An operator steers a hanging vacuum lifter by a cross bar held in both hands. We need that bar.

All positions are from its middle. Two sleeves, 66 mm long with a bore of 25.2 mm, sit round it at 170 mm to each side. Through each sleeve and the bar passes a horizontal spigot of 15.9 mm, pointing back to the rods that carry the handle. A lock button runs inside each spigot.

Outside the sleeves come closed rubber grips, 24.3 mm in bore and 110 mm deep. A sheet-steel pocket for the crane's hand control, 76 mm wide, is joined to the bar's front, centred 42 mm to the left. Sleeves, spigots and pocket stay on for good.

Design for 200 N downward on one grip, acting 262 mm from the middle. It works in water and stone dust. Yearly need: 300.

Sleeves and grips both call for a 25 mm bar. Steel tube of 25 x 3 mm is sawn to length and drilled, and S355 takes both the brazing of the sleeves and the welding of the pocket. Bare, it would rust in the water, so it is painted silver after both, together with the sleeves and the pocket, before the grips go on. The brazing flux is washed off first, as paint doesn't hold on it. The spigots are masked in their bores and behind the sleeves, where the buttons slide and the rods fit, and are greased there instead.

The length is 628 mm. Each half runs to the sleeve's outer end at 203 mm, leaves 1 mm, and fills the grip's 110 mm. The closed grips cover the open ends.

At 170 mm to each side a 16 mm hole goes through both walls for the spigot. That is a large hole in a 25 mm tube, but it runs front to back, so it takes metal near mid-height, where a downward load stresses it least. The holed tube alone, without help from the sleeve, sees 200 N × 92 mm / 818 mm³ = 22 N/mm², far below the yield of 355.

The model, in CadQuery:

```python
"""Handlebar, from its middle: z runs along it to the right, x points back and y up."""

import cadquery as cq

SIDES = (-1, 1)
HANDLE_D = 25
HANDLE_WALL = 3
HANDLE_BORE = HANDLE_D - 2 * HANDLE_WALL
GUIDE_X = 170
BAR_LENGTH = 628
SPIGOT_D = 16

# Painted silver once sleeves, spigots and pocket are on, before the grips
bar = (
    cq.Workplane("XY")
    .workplane(offset=-BAR_LENGTH / 2)
    .circle(HANDLE_D / 2)
    .circle(HANDLE_BORE / 2)
    .extrude(BAR_LENGTH)
)

spigot_holes = (
    cq.Workplane("YZ")
    .pushPoints([(0, s * GUIDE_X) for s in SIDES])
    .circle(SPIGOT_D / 2)
    .extrude(HANDLE_D, both=True)
)

result = bar.cut(spigot_holes)
```
